- Job: hinge a foam control surface to an aircraft's tail panel, along the upper skin, without play and without a step in the airflow.
- Datum: the hinge line, in the middle of a 1.6 mm gap between the two foam edges.
- A flat land in both parts is free for it, 12.3 to each side of the datum and about 197 long on the datum. The control surface's inner edge slants by 31°, so that 12 behind the datum the land begins about 7 further out.
- Motion: 28° up and 20° down, many times a minute in flight.
- Load: the control rod can pull 22 N across the hinge.
- Sun, dust, 0 to 40 °C.
- Two per aircraft, 400 a year.

Pins and barrels in foam work loose and need pockets. A strip of film glued over the gap has no play, seals the slot and is all but flush.

I take clear PET in a UV-stabilised grade, 0.1 mm thick. At 28° (0.49 rad) over the 1.6 gap it bends to a radius of 3.3. The strain at its surface is 0.05/3.3 = 1.5%, low enough to flex often; thicker film would strain more in proportion and load the servo. Plain PET turns brittle in the sun, and this film alone holds the surface; hence the UV-stabilised grade. That ages too, only more slowly, so the strip is looked over before each flight, and replaced as soon as it clouds or cracks.

Strength is no issue: 22 N over 186 x 0.1 mm is 1.2 MPa. The width is set by the glue. At 24 mm, 11.2 is left on each side of the gap, about 2,100 mm² of bond on foam.

The length is set by the strip's rear edge. A length of 190 would leave a few millimetres at the ends of the land on the hinge line, but at the rear edge the slant takes 7, and the inner corner would stand about 1 past the foam, where it can catch and peel. So the strip is 186 long, and is glued on with its outer end 1 short of the land's. Its inner rear corner then lies over 2 inside the foam, and the bond is still about 2,100 mm². The corners are rounded by 1, because a sharp one is where film starts to peel. It is cut from sheet by laser.

CAD program (OpenSCAD, mm):

```openscad
// Tail hinge.

$fn = 96;

RUDDER_STRIP_W = 24;
STRIP_T = 0.1;  // clear PET film, UV-stabilised
RUDDER_STRIP_L = 186;  // keeps the inner rear corner on the foam, whose edge slants

width = RUDDER_STRIP_W;
length = RUDDER_STRIP_L;
corner_r = 1;

// A rectangle between these edges, with rounded corners.
module patch(x0, x1, y0, y1, r) {
    translate([(x0 + x1) / 2, (y0 + y1) / 2])
        offset(r = r)
            square([abs(x1 - x0) - 2 * r, abs(y1 - y0) - 2 * r], center = true);
}

linear_extrude(height = STRIP_T)
    patch(-width / 2, width / 2, -length / 2, length / 2, corner_r);
```
